A chain sprocket sits on the inner end of a robot's wheel axle. This part holds it there.

- The sprocket's bore is 44.45 mm. Two keyways, opposite each other, reach out to a radius of 27 mm at their corners, and their keys run out at the axle's end.
- The axle ends 0.5 mm inside the sprocket's face and has an M10 thread in its middle.
- The part must clamp the sprocket, not the axle, and keep the keys from creeping out.
- When the tyre scrubs sideways, up to 1.7 kN tries to draw the axle out through the sprocket.
- The case's lid is 14.4 mm from the sprocket's face. Everything here turns, so nothing may come near it.
- Greasy surroundings inside a closed case.
- Yearly quantity: 50.

Clamping the sprocket through one central thread takes a thick disc, turned from S235 bar and zinc-plated. Its diameter follows from the keyways: they reach a radius of 27 mm, so a 60 mm disc covers them with 3 mm to spare and shuts the keys in. Because the axle ends 0.5 mm short, the disc bears on the sprocket alone.

The lid decides the screw. A hexagon head is 6.4 mm high, and on an 8 mm disc it would just touch the lid. A countersunk M10 lies flush and leaves 6.4 mm free.

The countersink in turn sets the thickness. Its cone is 5.7 mm deep, so 8 mm leaves 2.3 mm of straight 11 mm bore under it. The pull of 1.7 kN is small for an M10 screw. The outer edge has a 1 mm chamfer on the side that faces the lid.

CAD program (OpenSCAD, mm):

```openscad
// Axle washer.

$fn = 96;

WASHER_T = 8;
CLEAR = 11;        // clearance hole for M10
SUNK_HEAD = 2.24;  // head diameter per screw diameter

d = 60;
screw = 10;
rim = 1;           // chamfer on the upper rim

hole_r = CLEAR / 2;
sunk_r = screw * SUNK_HEAD / 2;

// Half section, with a 90 degree countersink from the top
rotate_extrude()
    polygon([
        [hole_r, 0],
        [d / 2, 0],
        [d / 2, WASHER_T - rim],
        [d / 2 - rim, WASHER_T],
        [sunk_r, WASHER_T],
        [hole_r, WASHER_T - (sunk_r - hole_r)]
    ]);
```
